- Anchors one end of a 3 mm braided cord that stops a cabinet door from swinging too far.
- Each of two doors has a cord, with one eye on the frame and one on the door: 1,200 eyes a year.
- Datum: the flat steel face that the eye stands on. These faces are a 2 mm floor, tubes with 1.5 mm walls (the narrowest 20 mm wide), and a 1.5 mm door fold 20 mm deep.
- The cord ends in a spliced loop that passes through the eye.
- Worst pull: 2 kN parallel to the datum face, when a 26 kg door is flung open. The cord then lies round the side of the eye.
- A drip tray is lifted over the floor's eye by hand, so stay below 25 mm.
- Indoors, sometimes splashed. The eye is painted with the frame.

A hard jerk on thin sheet is the problem, so the foot matters more than the eye. I make it 60 mm long and 5 mm high. Welded along its length, it spreads the pull over the 1.5 mm wall.

The piece is laser-cut from 6 mm S235, which welds to the frame and fits across a 20 mm tube or inside the door's fold. The eye is 18 mm wide and 20 mm high, low enough for the tray. Its 7 mm hole sits 11 mm up and passes the 3 mm cord easily. Square laser-cut edges could cut the cord in a hard jerk and let the door swing on, so the hole's rim and the outer edges round it have a 1.5 mm radius on both faces. It is milled after the laser-cutting. The outer radius runs on round the foot, whose lower edges stay square for the weld.

The worst pull is square to the plate. It acts 6 mm above the foot. With its edges rounded, the neck's section modulus is 103.4 mm³, 4% less than the 18 x 6² / 6 = 108 mm³ of a square-edged one, so it bends with 2,000 x 6 / 103.4 = 116 MPa. The cord also lies 6 mm off centre, which adds about 72 MPa of twist. Together that is about 170 MPa, under the steel's 235 MPa yield. How the thin wall takes it needs a test.

CAD program (OpenSCAD, mm):

```openscad
// Stay eye. Its long foot, on y = 0, spreads the pull.

$fn = 96;

STAY_EYE_W = 18;
STAY_EYE_H = 20;
STAY_EYE_T = 6;
STAY_EYE_HOLE = 7;
STAY_EYE_ROUND = 1.5;  // square edges could cut the cord

FOOT_W = 60;
FOOT_H = 5;
FOOT_R = 2;  // foot corners, and the inner corners beside the eye

x = STAY_EYE_W / 2;
r = STAY_EYE_W / 2 - 0.5;
eps = 0.01;

// Half section of the plate, from x = 0 to a rounded rim at x = w.
module rim(w) {
    intersection() {
        square([w, STAY_EYE_T]);
        hull() {
            square([w - STAY_EYE_ROUND, STAY_EYE_T]);
            for (z = [STAY_EYE_ROUND, STAY_EYE_T - STAY_EYE_ROUND])
                translate([w - STAY_EYE_ROUND, z])
                    circle(STAY_EYE_ROUND, $fn = 48);
        }
    }
}

// A flat piece on z = 0, standing on y = 0: its upper corners have radius
// corner, and all its edges are rounded but those on y = 0.
module tab(w, h, corner) {
    hull() {
        for (side = [-1, 1])
            translate([side * (w / 2 - corner), h - corner, 0])
                rotate_extrude()
                    rim(corner);
        translate([0, 1, 0])
            rotate([90, 0, 0])
                linear_extrude(1)
                    for (m = [0, 1])
                        mirror([m, 0, 0])
                            rim(w / 2);
    }
}

// Cutter for a round opening with rounded edges.
module opening(radius) {
    wall = STAY_EYE_ROUND + 1;
    rotate_extrude()
        difference() {
            translate([0, -eps])
                square([radius + STAY_EYE_ROUND, STAY_EYE_T + 2 * eps]);
            translate([radius + wall, 0])
                mirror([1, 0, 0])
                    rim(wall);
        }
}

// Fills the inner corner between the foot and the eye.
module inner_corner() {
    size = FOOT_R + STAY_EYE_ROUND;
    difference() {
        translate([x - STAY_EYE_ROUND, FOOT_H - STAY_EYE_ROUND, 0])
            cube([size, size, STAY_EYE_T]);
        translate([x + FOOT_R, FOOT_H + FOOT_R, 0])
            opening(FOOT_R);
    }
}

difference() {
    union() {
        // The foot's lower edges stay square for the weld
        tab(FOOT_W, FOOT_H, FOOT_R);
        tab(STAY_EYE_W, STAY_EYE_H, r);
        for (m = [0, 1])
            mirror([m, 0, 0])
                inner_corner();
    }
    translate([0, STAY_EYE_H - x, 0])
        opening(STAY_EYE_HOLE / 2);
}
```
